The bracket under a drawing board tilts through 60 degrees on a wooden upright. The nut on its pivot bolt can hardly be turned once the board is on, so it must stay tight for good while the bracket still turns freely.

Starting from the upright's outer face:
- The upright is 18 mm thick, with a 12 mm hole.
- The bracket's inner face is to be held 2.5 mm outside it, as a stay of that thickness swings between the two.
- An M6 carriage bolt comes in through the bracket. Its 6 mm square neck projects 2 mm past the bracket's inner face.
- An 18 mm washer and a wing nut close the stack on the inner side.

Design the part that the bracket turns on. The nut clamps it with about 1,250 N, and the board loads it with up to 290 N across the hole. Rooms are heated and dry, and nobody will oil it. Yearly quantity: 6,000.

If the nut squeezed the wood, tilting would work it loose. So this part is a solid spacer: the nut clamps bracket, bush and washer together, and all of them turn as one in the upright.

For that, the barrel must be longer than the wood is thick. It is 18.5 mm, which leaves 0.5 mm of end play. At 11.7 mm across it turns with 0.3 mm of clearance, and 290 N over 11.7 x 18 mm presses on the wood with only 1.4 MPa on average, so no oil is needed.

A flange, 18 mm across and 2.5 mm thick, keeps the bracket off the upright and leaves the stay its space. The bore is 6.2 mm. A recess 9.5 mm across and 3 mm deep in the flange's face takes the bolt's square neck, which is 8.5 mm over its corners.

Round all over, it is turned from free-cutting steel bar, with the flange faced and recessed in a second set-up, then zinc plated. A 0.5 mm chamfer leads it into the hole.

The model, in OpenSCAD:

```openscad
// Pivot bush. The flange stands on z = 0, the upright's outer face.

$fn = 96;

BOARD = 18;  // thickness of the upright
PIVOT_HOLE = 12;  // the pivot bush turns in it
NECK_RELIEF_D = 9.5;  // room for the square neck of a DIN 603 M6 bolt
NECK_RELIEF_L = 3;
STAY_T = 2.5;  // the stay lies between bracket and upright
BUSH_D = PIVOT_HOLE - 0.3;
BUSH_L = BOARD + 0.5;  // longer than the upright is thick
BUSH_FLANGE_D = 18;  // the flange is as thick as the stay
BUSH_BORE = 6.2;
BUSH_CHAMFER = 0.5;

module bush() {
    rotate_extrude()
        polygon([
            [BUSH_BORE / 2, -BUSH_L],
            [BUSH_D / 2 - BUSH_CHAMFER, -BUSH_L],
            [BUSH_D / 2, -BUSH_L + BUSH_CHAMFER],
            [BUSH_D / 2, 0],
            [BUSH_FLANGE_D / 2, 0],
            [BUSH_FLANGE_D / 2, STAY_T],
            [NECK_RELIEF_D / 2, STAY_T],
            [NECK_RELIEF_D / 2, STAY_T - NECK_RELIEF_L],
            [BUSH_BORE / 2, STAY_T - NECK_RELIEF_L]
        ]);
}

bush();
```
